If a swivelling robot column overruns its range, something under its table must strike a fixed rubber block, one at each end of the swing. Measure from the table's underside and the swivel axis. The block's striking face is upright and parallel to a radius, 49 mm beside it. It covers 195 to 230 mm from the axis, measured along that radius, and 3 to 25 mm below the table. The blow is about 8 kN, along the swing, in either direction depending on the end. The table is steel, 24 mm thick. A gearbox housing of 190 mm radius stands still under it with its top 29 mm below the table, and must not be touched. Twenty are needed a year.

The dog has to meet most of the rubber's face yet pass over the housing. At 22 mm high it covers 19 mm of the block's height and clears the housing by 7 mm.

It is 64 mm long. To meet the rubber flat, it must be parallel to the block's radius when it strikes, with its middle line 49 + 15 = 64 mm beside that radius. Along the radius it reaches from 165 to 229 mm, so it covers 34 of the rubber's 35 mm. Two M12 screws sit in line, 32 mm apart. The outer one is then 213 mm out along that radius, almost on the line of the blow, and takes nearly all of it: 8,000 N over 84 mm² is 95 MPa in shear.

The screw heads are sunk 13 mm, so nothing stands out toward the housing. The 30 mm width leaves 5 mm of steel on each side of the 20 mm counterbores. The dog is the same from both sides, so one part serves both ends. It is sawn from 30 x 25 mm S235 flat bar, milled to 22 mm high and drilled.

The model, in build123d:

```python
"""Swivel stop dog, drawn upside down: z = 0 lies against the table's underside and z points down from it.
When the dog strikes, y runs parallel to the block's radius, 64 mm beside it, with y = 0 at 197 mm out along that radius."""

from build123d import *

UP = (0, 0, 1)
SIDES = (-1, 1)


def grid(xs, ys, zs):
    return [(x, y, z) for x in xs for y in ys for z in zs]


def both(*sizes):
    return [side * size for size in sizes for side in SIDES]


CLEAR = {3: 3.4, 4: 4.5, 5: 5.5, 6: 6.6, 8: 9, 10: 11, 12: 13.5, 16: 17.5}
SINK_D = {3: 6.5, 4: 8, 5: 10, 6: 11, 8: 15, 10: 18, 12: 20}
SINK = {3: 3.5, 4: 4.5, 5: 5.5, 6: 6.5, 8: 9, 10: 11, 12: 13}
SWIVEL_DOG = (30, 64, 22)
SWIVEL_DOG_HOLES = both(16)


def facing(points, way):
    """A place at each point, with its z along way."""
    return [Plane(origin=point, z_dir=way).location for point in points]


def drill(points, way, d, depth):
    """Holes into a face that looks along way."""
    with Locations(*facing(points, way)):
        Cylinder(d / 2, depth, align=(Align.CENTER, Align.CENTER, Align.MAX), mode=Mode.SUBTRACT)


def counterbore(points, way, m, depth, sink=None):
    drill(points, way, CLEAR[m], depth)
    drill(points, way, SINK_D[m], sink or SINK[m])


def slab(length, width, height, at=((0, 0, 0),), mode=Mode.ADD):
    """Boxes that stand on the points."""
    with Locations(*at):
        Box(length, width, height, align=(Align.CENTER, Align.CENTER, Align.MIN), mode=mode)


with BuildPart() as dog:
    slab(*SWIVEL_DOG)
    counterbore(grid([0], SWIVEL_DOG_HOLES, [SWIVEL_DOG[2]]), UP, 12, SWIVEL_DOG[2])

result = dog.part
```
